At the elbow of a small robot arm, four M2 screws clamp a nylon cheek to a servo's metal horn. Their heads alone would sink into the nylon, so one common part goes under all four.

- The screws stand on a 12 mm circle. They are 6 mm long under heads 4 mm across.
- The cheek is 2.5 mm thick with a round end of 20 mm. Its screw holes are 2.4 mm, and a 4.2 mm hole may lie on the axis.
- The horn's threads are 2.9 mm deep. The screws must hold in at least 2 mm of them and not reach through.
- The joint's peak torque is 1.39 N m. Assume a clamping force of 300 N a screw.
- Dry indoor use, in plain sight on a black arm.
- Each elbow has two cheeks: 300 pieces a year.

Bare heads would press on 4 × 8 = 32 mm² of nylon. At 300 N a screw that is 38 MPa, and the nylon would creep until the screws are loose. A ring 17 mm across spreads the same 1,200 N over about 190 mm², or 6 MPa, and stays 1.5 mm inside the cheek's edge.

The screws settle the thickness. With 6 mm of length and 2.5 of cheek, anything from 0.6 to 1.5 mm keeps the thread between 2 and 2.9 mm. 1 mm leaves 2.5.

Steel DC01 is stiff enough at that thickness to bridge between the screws, and it is cheap. The piece is laser cut, tumbled to take off the burr, and blackened to match the arm.

The four holes are 2.2 mm and leave 1.4 mm of metal to the rim. The 5 mm bore clears the hole in the cheek.

The model, in FreeCAD:

```python
"""Elbow washer."""

import math

import FreeCAD as App
import Part
from FreeCAD import Vector


def ring_of(diameter, start=45, count=4):
    turns = [math.radians(start + 360 * k / count) for k in range(count)]
    return [(diameter / 2 * math.cos(a), diameter / 2 * math.sin(a)) for a in turns]


COMPACT = dict(length=34, width=20, thick=23, end=9.5, rise=3.5, horn=16, circle=12, screw=2)  # Feetech HLS3915 class
WASHER_T = 1
ELBOW_WASHER = (17, 5)


def horn_washer(outer, bore, size):
    """Spreads the horn screws' pull over a printed cheek."""
    washer = Part.makeCylinder(outer / 2, WASHER_T)
    holes = [Part.makeCylinder(bore / 2, WASHER_T)]
    for x, y in ring_of(size["circle"]):
        holes.append(Part.makeCylinder(size["screw"] / 2 + 0.1, WASHER_T, Vector(x, y, 0)))
    return washer.cut(holes)


result = horn_washer(*ELBOW_WASHER, COMPACT)
Part.show(result)
```
